Under a probe station's chuck, a micrometer moves this slide ±12.5 mm over a lower plate. Origin: slide's centre, top of the lower plate; x along the travel, z up.

- On top, at z 16.5: a rotary table 120 mm square, with M4 screws at x 38 and -53, y ±53. A 20 N fixture may stand 100 mm off centre.
- Below: two roller rails, 100 mm long, seated at z 8.5, backs at y ±47, rollers centred on y ±38, z 4.25. Their M4 threads are at x ±12.5 and ±37.5, y ±43.5. Their play must be adjustable.
- The micrometer's hard tip bears at x 60, z 12.5.
- A return spring, 6.5 mm across, pushes toward +x with up to 44 N, at x 32, z 1.5.
- Between the rails the lower plate rises to z 7.5. A pocket in it, x 19.5 to 54.5, y ±7, floor at z -2.5, may end the travel.
- An M4 thumb screw locks the slide at x 0, y -60, z 10.
- 60 a year.

This slide must keep two roller rails parallel and take a push from a micrometer and a spring. It is milled from aluminium 6061-T6 and anodised; the rails' seats and shoulders are cut in one set-up, which makes them parallel.

The plate is 8 mm thick. Skirts along both sides reach down to z 1, just clear of the lower plate. One rail lies against its skirt; the other has 0.2 mm of room, and three M3 screws through the skirt press it inward. The skirts also give the rotary table's screws 9 mm of thread, more than the plate alone could.

A tongue, 10 x 8 mm, hangs into the pocket. The spring bears on it, and the pocket's ends stop it at ±12.5 mm. Its root sees 44 N x 7 mm / 133 mm³ = 2.3 MPa.

Aluminium would dent under the micrometer's tip, so a seat is bored there for a pressed-in hard pin of 4 mm. The 20 N fixture adds at most 20 N x 138 / 76 = 36 N to a rail.

The model, in build123d:

```python
"""Fine table."""

import itertools
from build123d import *

UP = (0, 0, 1)
RIGHT = (1, 0, 0)
FRONT = (0, -1, 0)
BACK = (0, 1, 0)
HERE = Location()
CUT = Mode.SUBTRACT
SIDES = (-1, 1)


def pm(half, about=0):
    return (about - half, about + half)


def grid(xs, ys, zs):
    return list(itertools.product(*(v if isinstance(v, (tuple, list, range)) else (v,) for v in (xs, ys, zs))))


def facing(at, way, x_dir=None):
    return Plane(origin=at, x_dir=x_dir, z_dir=way).location


METRIC = {2: (0.4, 2.4, 3.8, 4.3, 1.5), 3: (0.5, 3.4, 5.5, 6.2, 2.5), 4: (0.7, 4.5, 7, 8, 3), 5: (0.8, 5.5, 8.5, 9.5, 4),
          6: (1, 6.6, 10, 11, 5), 8: (1.25, 9, 13, 14.5, 6), 10: (1.5, 11, 16, 18, 8), 12: (1.75, 13.5, 18, 20, 10)}
HEAD_SINK = 0.4  # a cap head lies this far under the face
GRIP = 0.02
LEVER_PIN, BAR_PIN, ANVIL = (8, 24), (6, 14), (4, 8)  # stop pins, and the hard pin that a micrometer bears on
LEVER_PIN_SEAT, BAR_PIN_SEAT, ANVIL_SEAT = (d - GRIP for d, _ in (LEVER_PIN, BAR_PIN, ANVIL))
STAGE_HALF = 60
FINE_T = 8
FINE_GAP = 8.5
WAY_Y = 38
WAY_W = 9
WAY_HOLES = (-37.5, -12.5, 12.5, 37.5)
WAY_HOLE_OFFSET = 5.5
TONGUE_X = (32, 42)
TONGUE_Z = -1.5
PRELOAD_X = (-25, 0, 25)
FINE_LOCK_SCREW, FINE_LOCK_X, FINE_LOCK_Z, FINE_LOCK_THREAD = (4, 6, 11, 4), -40, 10, 7.5  # thread, length, head, its height
FINE_LOCK_SEATS = [Location((FINE_LOCK_X, STAGE_HALF, 0), 180), Pos(0, -STAGE_HALF)]  # the second is this slide's, the first belongs to the plate below
SPINDLE_Z = FINE_GAP + FINE_T / 2
THETA_BASE_T = 22
THETA_BASE_SCREWS = grid(pm(53), (-38, 53), THETA_BASE_T)


def prism(axis, outline, span, mode=Mode.ADD, on=HERE):
    """Extrudes an outline along an axis. Corners are (y, z), (x, z) or (x, y); a third number rounds the corner."""
    plane = {"X": Plane.YZ.offset(min(span)), "Y": Plane.XZ.offset(-max(span)), "Z": Plane.XY.offset(min(span))}[axis]
    plane = Plane(on * plane.location)
    with BuildSketch(plane) as sketch:
        Polygon(*[corner[:2] for corner in outline], align=None)
        for u, v, r in (corner for corner in outline if corner[2:] and corner[2]):
            fillet(sketch.vertices().sort_by_distance((u, v, 0))[0], r)
    extrude(sketch.sketch, max(span) - min(span), dir=plane.z_dir, mode=mode)


def oblong(us, vs, r=0):
    return [(us[0], vs[0], r), (us[1], vs[0], r), (us[1], vs[1], r), (us[0], vs[1], r)]


def block(xs, ys, zs, r=0, mode=Mode.ADD, on=HERE):
    prism("Z", oblong(xs, ys, r), zs, mode, on)


def drill(mouths, out, d, depth, on=HERE):
    with Locations([on * facing(mouth, out) for mouth in mouths]):
        Cylinder(d / 2, depth, align=(Align.CENTER, Align.CENTER, Align.MAX), mode=CUT)


def tap(mouths, out, m, depth, on=HERE, pitch=None):
    """Blind threads: the core hole runs three pitches further."""
    pitch = pitch or METRIC[m][0]
    drill(mouths, out, round(m - pitch + 0.01, 1), depth + 3 * pitch, on)
    drill(mouths, out, m, depth, on)


def clear(mouths, out, m, depth, on=HERE):
    drill(mouths, out, METRIC[m][1], depth, on)


def counterbore(mouths, out, m, depth, sink=None, on=HERE):
    clear(mouths, out, m, depth, on)
    drill(mouths, out, METRIC[m][3], sink or m + HEAD_SINK, on)


def at_height(points, z):
    return [(x, y, z) for x, y, *_ in points]


def slide_table(on, lock, cover=0):
    """Under a plate: skirts round the outer ways, the tongue for the spring, the anvil's seat and the lock's thread."""
    top = FINE_GAP + FINE_T + cover
    for side in SIDES:
        block(pm(STAGE_HALF), (side * (WAY_Y + WAY_W + 0.2 * (side > 0)), side * STAGE_HALF), (1, FINE_GAP), on=on)
    block(TONGUE_X, pm(4), (TONGUE_Z, FINE_GAP), on=on)
    counterbore(grid(WAY_HOLES, pm(WAY_Y + WAY_HOLE_OFFSET), top), UP, 4, FINE_T + cover, 4 + HEAD_SINK + cover, on)
    drill(grid(PRELOAD_X, STAGE_HALF, FINE_GAP / 2), BACK, 3, STAGE_HALF - WAY_Y - WAY_W, on)
    drill([(STAGE_HALF, 0, SPINDLE_Z)], RIGHT, ANVIL_SEAT, ANVIL[1], on)
    tap([(0, 0, FINE_LOCK_Z)], FRONT, FINE_LOCK_SCREW[0], FINE_LOCK_THREAD, on * lock)


with BuildPart() as part:
    block(pm(STAGE_HALF), pm(STAGE_HALF), (FINE_GAP, FINE_GAP + FINE_T))
    slide_table(HERE, FINE_LOCK_SEATS[1])
    tap(at_height(THETA_BASE_SCREWS, FINE_GAP + FINE_T), UP, 4, 9, Rot(0, 0, 90))

result = part.part
```
